A scrubbing roller is carried at each end by a short shaft in a swinging arm. You're designing what holds that shaft's bearings in the arm.

Datum is the arm's inner face, outward positive. The arm is 6 mm thick, with a 44 mm bore and four clearance holes for M5 screws, put in from outside, in a square on a 57 mm circle. Two 15 x 32 x 9 mm bearings sit at -18 to -9 and -3 to +6. Their inner rings are tight on the turning shaft and clamped over a 6 mm spacer. The outer rings stand still and must not be squeezed endwise.

A belt pulls with up to 320 N at +23, when its motor starts or the roller jams. Nothing may stand beyond +6, where a spacer turns, and the roller comes as near as -22. Expect constant spray. We make 400 a year.

The belt pulls outside both bearings, so they work as a lever. With 15 mm between their centres and the belt 21.5 mm beyond the outer one, 320 N becomes 320 x 36.5 / 15 = 779 N there and 459 N the other way at the inner one. Both seats should therefore be in one piece.

I turn it from 6061-T6. A 43.96 mm spigot fills the arm's bore and ends flush with its outer face. A 68 mm flange, 10 mm thick, bears on the inside and is threaded for the screws. Behind it, a 42 mm boss with 5 mm walls reaches to -18, 4 mm short of the roller.

Each seat is 32.02 mm, an easy fit for a ring that stands still. The land between them is 5.7 mm long against the 6 mm spacer, so the shaft has 0.3 mm of end play and the bearings are never pinched.

The part in CadQuery (millimetres):

```python
"""Roller housing."""

from math import hypot, sqrt
import cadquery as cq

SLIP = 0.04  # what a shaft or spigot is under its bore
RING_SLIP = 0.02
LEAD = 0.5
WIDTH = 1700
END_X = WIDTH / 2
B6002 = (15, 32, 9, 20.4)  # 6002-2RS: bore, outside, width, inner ring
ARM_T = 6
ARM_GAP = 3
ROLLER_FLANGE_D, ROLLER_FLANGE_T, ROLLER_PCD, ROLLER_SPIGOT, ROLLER_BOSS_D, STUB_SPACER_L, STUB_END_PLAY = 68, 10, 57, 44, 42, 6, 0.3
ARM_IN = END_X + ARM_GAP
ARM_OUT = ARM_IN + ARM_T


def chamfered(points):
    """(radius, z) or (radius, z, chamfer) as plain points."""
    result = []
    for k, point in enumerate(points):
        for other in (points[k - 1], points[(k + 1) % len(points)]) if len(point) > 2 else ():
            share = point[2] / hypot(other[0] - point[0], other[1] - point[1])
            result.append((point[0] + (other[0] - point[0]) * share, point[1] + (other[1] - point[1]) * share))
        result += [point] * (len(point) == 2)
    return result


def square_pattern(pcd):
    return [(a * pcd / sqrt(8), b * pcd / sqrt(8)) for a in (-1, 1) for b in (-1, 1)]


EASY_SEAT = (B6002[1] + RING_SLIP) / 2
SEAT_SHOULDER = B6002[1] / 2 - 2
STUB_BEARING_XS = (ARM_OUT - 2 * B6002[2] - STUB_SPACER_L, ARM_OUT - B6002[2])
ROLLER_BOSS = STUB_BEARING_XS[0] - ARM_IN
ROLLER_LANDS = (ROLLER_BOSS + B6002[2] + STUB_END_PLAY / 2, ARM_T - B6002[2] - STUB_END_PLAY / 2)
ROLLER_HOUSING = [(EASY_SEAT, ROLLER_BOSS, LEAD), (ROLLER_BOSS_D / 2, ROLLER_BOSS, LEAD), (ROLLER_BOSS_D / 2, -ROLLER_FLANGE_T), (ROLLER_FLANGE_D / 2, -ROLLER_FLANGE_T, LEAD), (ROLLER_FLANGE_D / 2, 0, LEAD),
                  ((ROLLER_SPIGOT - SLIP) / 2, 0), ((ROLLER_SPIGOT - SLIP) / 2, ARM_T, LEAD), (EASY_SEAT, ARM_T, LEAD), (EASY_SEAT, ROLLER_LANDS[1]), (SEAT_SHOULDER, ROLLER_LANDS[1]),
                  (SEAT_SHOULDER, ROLLER_LANDS[0]), (EASY_SEAT, ROLLER_LANDS[0])]

housing = (
    cq.Workplane("XZ")
    .polyline(chamfered(ROLLER_HOUSING))
    .close()
    .revolve(360, (0, 0, 0), (0, 1, 0))
    .copyWorkplane(cq.Workplane("XY", origin=(0, 0, ARM_T)))
    .pushPoints(square_pattern(ROLLER_PCD))
    .hole(5)
)

result = housing
```
